- Does two jobs at the rear of a micrometer: clamps the thimble on the spindle's taper, and is the axle of a slipping finger knob.
- Datum: thimble's rear face, z = 0, positive to the rear. The thimble's hole there is Ø6.15 and its face Ø11.
- Spindle: M4 hole starting at z = −1, tapped 7.2 deep. Clamping force needed: 280 N or more.
- Ratchet ring: 2 thick, back at z = 5.4, hole Ø4.1 with flats 3.2 apart; it must turn with this part.
- Sliding pawl ring behind it: bore Ø3.3.
- Knob: bore Ø7.2 from z = 3.6, rear hole Ø3.2, thrust face at z = 15.45. It runs against an M2 washer held by an M2 × 3 screw.
- Tightened by a pin spanner for a 1.5 mm hole.
- Knock: 100 N sideways at z = 15.5.
- Greased; 5,000 a year.

Each neighbour sets one step of a turned pin, so free-cutting steel from the bar suits it, with satin chrome outside.

The M4 stud is 7 mm long with a relief under the collar, so the collar seats squarely. The collar, 8.7 mm across and 3.5 mm long, covers the thimble's hole and has a 1.5 mm spanner hole 2 mm deep. A 7.1 mm pilot steadies the knob's mouth.

The ring's seat is 3.9 mm across with two milled flats 3.1 mm apart, the same as the stem's diameter, so the ring slides on over the stem. The stem ends at z = 15.5. The washer clamps on it and leaves the knob 0.05 mm of float.

Clamped with 1 kN, the collar shields the stud, and the knock is worst at the stem's root: 100 × 8.3 / 2.92 = 284 MPa, below the yield of drawn free-cutting steel. The end is tapped M2, 3.7 mm deep.

CAD program (CadQuery, mm):

```python
"""Ratchet body."""

from math import radians, tan
import cadquery as cq

STUD_D = 4
STUD_PITCH = 0.7
STUD_L = 7
SPANNER_D = 1.5
NECK_D = 8.7
COLLAR_L = 3.5
COLLAR_HOLE_Z = 1.7
COLLAR_HOLE_DEPTH = 2
KNOB_MOUTH = 7.2
PILOT_END, SEAT_D, SEAT_END, STEM_D, STEM_END = 5.4, 3.9, 7.2, 3.1, 15.5  # the ring's seat has flats as far apart as the stem is thick
RATCHET_PLAY = 0.1
KNOB_SCREW = (2, 0.4, 3, 4, 1.6)  # ISO 7045
STEM_TAPPED = 3.7


def half_section(*points):
    """A closed profile to revolve about Z, from (diameter, z) corners."""
    return cq.Workplane("XZ").polyline([(d / 2, z) for d, z in points]).close()


def point_length(d):
    return d / 2 / tan(radians(59))


def tap_drill(d, pitch, tapped):
    """Diameter and full depth of the hole under a blind thread."""
    return round(d - pitch, 2), tapped + 1.6 * pitch


def blind_hole(face, way, d, depth, drill_d, drill_depth):
    """Half section of a tapped or reamed hole that goes from z = face along way, with its drill's point."""
    points = [(0, 0), (d, 0), (d, depth), (drill_d, depth), (drill_d, drill_depth), (0, drill_depth + point_length(drill_d))]
    return half_section(*[(dia, face + way * z) for dia, z in points])


relief, pilot = STUD_D - 1.5 * STUD_PITCH, KNOB_MOUTH - RATCHET_PLAY
body = half_section((0, -STUD_L), (relief, -STUD_L), (STUD_D, -STUD_L + 0.5), (STUD_D, -1.5), (relief, -1.5), (relief, 0),
                    (NECK_D, 0), (NECK_D, COLLAR_L), (pilot, COLLAR_L), (pilot, PILOT_END), (SEAT_D, PILOT_END),
                    (SEAT_D, SEAT_END), (STEM_D, SEAT_END), (STEM_D, STEM_END), (0, STEM_END)).revolve(360, (0, 0, 0), (0, 1, 0))

flats = (
    cq.Workplane("XY", origin=(0, 0, PILOT_END))
    .rarray(1, STEM_D + SEAT_D, 1, 2)
    .rect(SEAT_D, SEAT_D)
    .extrude(SEAT_END - PILOT_END)
)
d, pitch = KNOB_SCREW[:2]
screw_hole = blind_hole(STEM_END, -1, d, STEM_TAPPED, *tap_drill(d, pitch, STEM_TAPPED)).revolve(360, (0, 0, 0), (0, 1, 0))
spanner_hole = (
    cq.Workplane("YZ", origin=(NECK_D / 2, 0, COLLAR_HOLE_Z))
    .circle(SPANNER_D / 2)
    .extrude(-COLLAR_HOLE_DEPTH)
)

result = body.cut(flats).cut(screw_hole).cut(spanner_hole)
```
